A toy robot's drive box needs a rear half, 30,000 a year, with the controls in its back; from the output axis (x across, y up, z back from the seam) its body may fill x ±20, y −12 to 116, z to 20 mm. It meets 7.0 mm journals in the side walls and 3.6 mm spigots at x ±3.4 on y 0, 2 mm shafts at y 11.5 and 23, whose gears reach from x ±0.7 to ±12.0 on the first and to ±8.85 on the second (there with the backs of their crown rims at x ±3.0), motors on x ±7.7 from y 39.5 to 64.5 (20 mm round, 15 over flats, with 6 mm nose bearings, 10 mm tail bearings and terminals at z 7.5), and 4.6 mm screw bosses 0.8 mm past the seam at (±15, 32) and (±8, 112). A board at z 8.2 to 9.4 is screwed on at (±14, 82), with a micro-B socket at (0, 72), a 5.6 mm button at (8, 96) and a light guide at (8, 88); brick pins enter the sides at z 16, y 0, 100 and 112, and bricks stud onto the back and, at x ±12, z 4 and 12, onto the top.

Three jobs meet here: half a gearbox, a front panel for the board, and a brick. ABS suits all three, and moulding gives bearings, studs and openings in one shot.

The half bearings flare at the seam. A bulkhead at y 65.2 stands 0.15 mm behind the motors and keeps them in mesh; it is notched for their tail bearings and terminals.

Screw heads sit in 4.6 mm wells inside 7 mm tubes, with their seats 2.6 mm from the seam, so a short screw reaches well into the opposite boss. A shallow socket at each tube's end fits over that boss and lines up the halves.

The micro-B plug's body is 10.6 × 8.5 mm, so a recess of 11.2 × 9.1 mm lets it come close to the socket. The button gets a 6.0 mm hole and the light guide a 2.8 mm one. Studs 4.8 mm across fill the 8 mm grid wherever no opening or screw is near.

CAD program (CadQuery, mm):

```python
"""Rear shell."""

import math
import cadquery as cq

P = 8
GAP = 0.1  # from a brick's face to its grid plane
THICK = P - 2 * GAP
WIDE = 7.6
DRAFT = 0.5  # on the sides of every brick
HOLE, RECESS, RECESS_DEEP = 4.9, 6.2, 0.8
PIN_SHANK = 4.8
LIP_LONG = 0.7
STUD_HIGH = 1.7
STUD = 4.8
CHAMFER, RIB = 0.3, 1.2
AXLE_Z = 3 * P
SHOULDER_Z = 15.5 * P
DECK_Z = 17 * P
FIN_X, FIN_STUDS = 1.5 * P, (P / 2, 1.5 * P)  # the studs stand on the core box, so far behind its seam
BOX_WIDE, BOX_LONG, BOX_BELOW, BOX_CORNER, BOX_EDGE, WALL = 5 * P - 2 * GAP, 16 * P - 2 * GAP, 1.5 * P - GAP, 2.4, 1.0, 1.6
REAR_DEEP = 2.5 * P - GAP
TOP_WALL = 1.3
ROOM_R, ROOT_R = WALL / 2, 0.5  # where floor, walls and bulkheads meet, and at the roots of the ribs
BOX_TOP, BOX_MID = BOX_LONG - BOX_BELOW, BOX_LONG / 2 - BOX_BELOW
REAR_PINS = [z - AXLE_Z for z in (AXLE_Z, SHOULDER_Z, DECK_Z)]
MODULE = 0.5
PINION_TEETH = 10
WHEEL_TEETH = 36
CENTRES = MODULE * (PINION_TEETH + WHEEL_TEETH) / 2
STEP_Y, CROWN_Y = CENTRES, 2 * CENTRES
SHAFT = 2
SHAFT_LONG = 36
RUN_PLAY = 0.2
END_PLAY = 0.15
SEAM_RIB, SHAFT_SEAT = 1.1, SHAFT + 0.05
THRUST_X = SEAM_RIB / 2 + END_PLAY  # where the gears' hubs end, beside the rib in the middle of the box
CROWN_BACK = 3.0
CROWN_PAD_Y, CROWN_PAD_PLAY = CROWN_Y + 8.6, 0.1  # the pad that backs both crowns' rims where the pinions press on them
OUTPUT_WHEEL = (9.0, 11.8)
JOURNAL, SPIGOT, SPIGOT_RIB_X = 7.0, 3.6, 3.4
MOTOR_X, MOTOR_Y = 7.7, 39.5
MOTOR_ROUND = 20
MOTOR_FLATS = 15
MOTOR_LONG = 25
MOTOR_NOSE = (6, 1.6)
MOTOR_TAIL = (10, 2)
BULKHEADS = [MOTOR_Y - THRUST_X, MOTOR_Y + MOTOR_LONG / 2]  # they carry the motors
TERMINAL = (2.5, 7.5)
PILOT = 1.7
SCREW_CLEAR = 2.4
BOSS = 4.6
BOSS_SPIGOT = 0.8
WELL = 4.6
WELL_TUBE = 7.0
WELL_FLOOR = 2.6
CASE_SCREWS = [(s * x, y) for x, y in ((15, 32), (8, 112)) for s in (1, -1)]
BOARD = (35, 39, 1.2)
BOARD_Z = 8.2
BOARD_TOP = BOARD_Z + BOARD[2]
BOARD_SCREWS = [(14, 82), (-14, 82)]
SWITCH_AT, LAMP_AT, USB_AT = (8, 96), (8, 88), (0, 72)
USB_WINDOW, USB_WELL, USB_FACE = (8.6, 3.8), (11.2, 9.1), BOARD_TOP + 8.5  # USB micro-B: round the socket, and round the plug's 10.6 x 8.5 body
BUTTON = 5.6
GUIDE = 2.8


def turned(*points):
    """A solid of revolution about Z from (radius, height) corners."""
    return cq.Workplane("XZ").polyline(points).close().revolve(360, (0, 0, 0), (0, 1, 0))


def post(x, y, wide, long, root, tip):
    """A rib or block that stands from the height root to the height tip, with draft."""
    return cq.Workplane("XY", origin=(x, y, root)).rect(wide, long).extrude(tip - root, taper=DRAFT)


def peg(d, root, tip):
    """A round boss or core about Z that is d across at its tip, with draft."""
    return turned((0, root), (d / 2 + abs(tip - root) * math.tan(math.radians(DRAFT)), root), (d / 2, tip), (0, tip))


def boss_hole():
    """A pin hole in a boss whose back takes the place of the lower recess."""
    end, step = THICK / 2, THICK / 2 - RECESS_DEEP
    back = -step - 0.01
    mouth = RECESS / 2 + 0.02
    return turned((0, back), (RECESS / 2, back), (RECESS / 2, -step), (HOLE / 2, -step), (HOLE / 2, step), (RECESS / 2, step), (mouth, end), (0, end))


def stud(z):
    """The standard stud on a face at the height z."""
    top = z + STUD_HIGH
    return turned((0, z - GAP), (STUD / 2, z - GAP), (STUD / 2, top - 0.15), (STUD / 2 - 0.15, top), (0, top))


def bay(start, end, floor):
    """The room between two bulkheads or end walls, rounded in all its corners."""
    room = post(0, (start + end) / 2, BOX_WIDE - 2 * WALL, end - start, 0, floor)
    return room.edges("not <Z").fillet(ROOM_R)


def seam_rib(x, y, wide, long, floor):
    """A rib that has its size at the seam, where a chamfer leads the gears and motors past it; its root is rounded into the floor."""
    more, margin = 2 * floor * math.tan(math.radians(DRAFT)), 2 * (ROOT_R + GAP)
    wide, long = wide + more, long + more
    root = cq.selectors.BoxSelector(
        (x - wide / 2 - GAP, y - long / 2 - GAP, floor - GAP / 2),
        (x + wide / 2 + GAP, y + long / 2 + GAP, floor + GAP / 2),
    )
    return (
        post(x, y, wide, long, floor, 0)
        .edges("<Z")
        .chamfer(CHAMFER)
        .union(cq.Workplane("XY").box(wide + margin, long + margin, 2 * GAP).translate((x, y, floor + GAP)))
        .edges(root)
        .fillet(ROOT_R)
    )


def flare(half_wide, high):
    """The corners of a 45 degree flare that stands on the seam."""
    return [(-half_wide, 0), (half_wide, 0), (half_wide - high, high), (high - half_wide, high)]


def seat(d, long):
    """A half bearing along Y, flared at the seam."""
    mouth = cq.Workplane("XZ").polyline(flare(d / 2 + CHAMFER, 2 * CHAMFER)).close().extrude(long / 2, both=True)
    return cq.Workplane("XZ").circle(d / 2).extrude(long / 2, both=True).union(mouth)


def cross_seat(d, long):
    """A half bearing along X."""
    return seat(d, long).rotate((0, 0, 0), (0, 0, 1), 90)


def motor_cradle():
    """The room for both motors, flared at the seam."""
    long = (MOTOR_LONG + GAP) / 2 + 2
    flat = MOTOR_X + MOTOR_FLATS / 2 + GAP / 2
    high = MOTOR_ROUND / 2 + 1
    start = (0, BULKHEADS[1] + 2, 0)
    left, right = (
        cq.Workplane("XZ", origin=start).moveTo(x, 0).circle(MOTOR_ROUND / 2 + GAP).extrude(long)
        for x in (-MOTOR_X, MOTOR_X)
    )
    flats = (
        cq.Workplane("XZ", origin=start)
        .polyline([(-flat - GAP, 0), (flat + GAP, 0), (flat, high), (-flat, high)])
        .close()
        .extrude(long)
    )
    mouth = cq.Workplane("XZ", origin=start).polyline(flare(flat + 1, 2)).close().extrude(long)
    return left.union(right).intersect(flats).union(mouth)


def shell(deep, pin_rows, bulkheads):
    """What both shells share: walls, pin bosses, the half bearings of the gears and the motors' cradle."""
    floor, side = deep - WALL, BOX_WIDE / 2
    boss_long = THICK - RECESS_DEEP - RIB
    plan = cq.Sketch().rect(BOX_WIDE, BOX_LONG).vertices().fillet(BOX_CORNER)
    half = (
        cq.Workplane("XY", origin=(0, BOX_MID, 0))
        .placeSketch(plan)
        .extrude(deep, taper=DRAFT)
        .edges(">Z")
        .fillet(BOX_EDGE)
    )
    faces = [WALL - BOX_BELOW, *(y + s * SEAM_RIB / 2 for y in bulkheads for s in (-1, 1)), BOX_TOP - TOP_WALL]
    for start, end in zip(faces[::2], faces[1::2]):
        half = half.cut(bay(start, end, floor))
    foot = WALL - CHAMFER - GAP - BOX_BELOW
    half = half.union(seam_rib(0, (CROWN_PAD_Y + foot) / 2, SEAM_RIB, CROWN_PAD_Y - foot, floor))  # takes the thrust of all gears
    half = half.union(seam_rib(0, CROWN_PAD_Y, 2 * (CROWN_BACK - CROWN_PAD_PLAY), SEAM_RIB, floor))
    for s in (1, -1):
        half = (
            half.union(seam_rib(s * SPIGOT_RIB_X, 0, SEAM_RIB, 10, floor))
            .union(seam_rib(s * (OUTPUT_WHEEL[1] + 2 * GAP + THRUST_X), STEP_Y, SEAM_RIB, 7, floor))
            .union(seam_rib(s * (OUTPUT_WHEEL[0] + SEAM_RIB / 2), CROWN_Y, SEAM_RIB, 7, floor))
        )
        for y in pin_rows:
            half = half.union(post(s * (side - RIB - boss_long / 2), y, boss_long, WIDE, floor, deep - THICK + GAP))
        hole = boss_hole().rotate((0, 0, 0), (0, 1, 0), s * 90)
        for y in pin_rows:
            half = half.cut(hole.translate((s * (side - THICK / 2), y, deep - THICK / 2)))
            half = half.cut(post(s * (side - THICK + RECESS_DEEP / 4), y, RIB, PIN_SHANK, floor - ROOM_R, floor + LIP_LONG))  # room for the pins' lips
        half = (
            half.cut(cross_seat(JOURNAL + RUN_PLAY, 4).translate((s * (side - WALL / 2), 0, 0)))
            .cut(cross_seat(SPIGOT + RUN_PLAY + GAP, 3).translate((s * SPIGOT_RIB_X, 0, 0)))
            .cut(seat(MOTOR_NOSE[0] + GAP, 4).translate((s * MOTOR_X, MOTOR_Y, 0)))
        )
    half = half.cut(motor_cradle())
    for y in (STEP_Y, CROWN_Y):
        half = half.cut(cross_seat(SHAFT_SEAT, SHAFT_LONG).translate((0, y, 0)))
    return half


def rear_studs():
    taken = [*CASE_SCREWS, SWITCH_AT, LAMP_AT]
    grid = [(i * P, k * P) for i in range(-2, 3) for k in range(-1, 15)]
    return [p for p in grid if all(math.dist(p, q) > 6 for q in taken) and math.dist(p, USB_AT) > 9]


def make_rear_shell():
    floor, tail = REAR_DEEP - WALL, MOTOR_Y + MOTOR_LONG + THRUST_X
    rear = shell(REAR_DEEP, REAR_PINS, [*BULKHEADS, tail])  # the last bulkhead keeps both motors in mesh; it is notched for their tail bearings and terminals
    for s in (1, -1):
        rear = rear.cut(post(s * MOTOR_X, tail, MOTOR_TAIL[0] + 1, P, -GAP, TERMINAL[1] + 1))

    back_stud = stud(REAR_DEEP).val()
    rear = rear.union(cq.Workplane("XY").pushPoints(rear_studs()).eachpoint(lambda loc: back_stud.moved(loc)))
    fin_stud = stud(-GAP).rotate((0, 0, 0), (1, 0, 0), -90)
    for x in (FIN_X, -FIN_X):
        for z in FIN_STUDS:
            rear = rear.union(fin_stud.translate((x, BOX_TOP, z)))

    r = (BOSS + RUN_PLAY) / 2
    spigot = turned((0, 0), (r + CHAMFER, 0), (r, CHAMFER), (r, BOSS_SPIGOT), (0, BOSS_SPIGOT))
    clear = cq.Workplane("XY").circle(SCREW_CLEAR / 2).extrude(1.5 * WELL_FLOOR, both=True)
    for x, y in CASE_SCREWS:
        rear = (
            rear.union(peg(WELL_TUBE, floor, 0).translate((x, y, 0)))
            .cut(peg(WELL, REAR_DEEP, WELL_FLOOR).translate((x, y, 0)))
            .cut(clear.translate((x, y, 0)))
            .cut(spigot.translate((x, y, 0)))
        )
    for x, y in BOARD_SCREWS:
        rear = rear.union(peg(BOSS, floor, BOARD_TOP).translate((x, y, 0)))
        rear = rear.cut(peg(PILOT, BOARD_TOP, floor + GAP).translate((x, y, 0)))

    rear = (
        rear.union(post(*USB_AT, *(size + 2 * RIB for size in USB_WELL), floor, USB_FACE - RIB))
        .cut(post(*USB_AT, *USB_WELL, REAR_DEEP, USB_FACE))
        .cut(post(*USB_AT, *USB_WINDOW, USB_FACE - RIB, REAR_DEEP))
    )
    for at, radius in ((SWITCH_AT, BUTTON / 2 + RUN_PLAY), (LAMP_AT, GUIDE / 2)):
        rear = rear.cut(cq.Workplane("XY", origin=(*at, floor)).circle(radius).extrude(WALL))
    return rear


result = make_rear_shell()
```
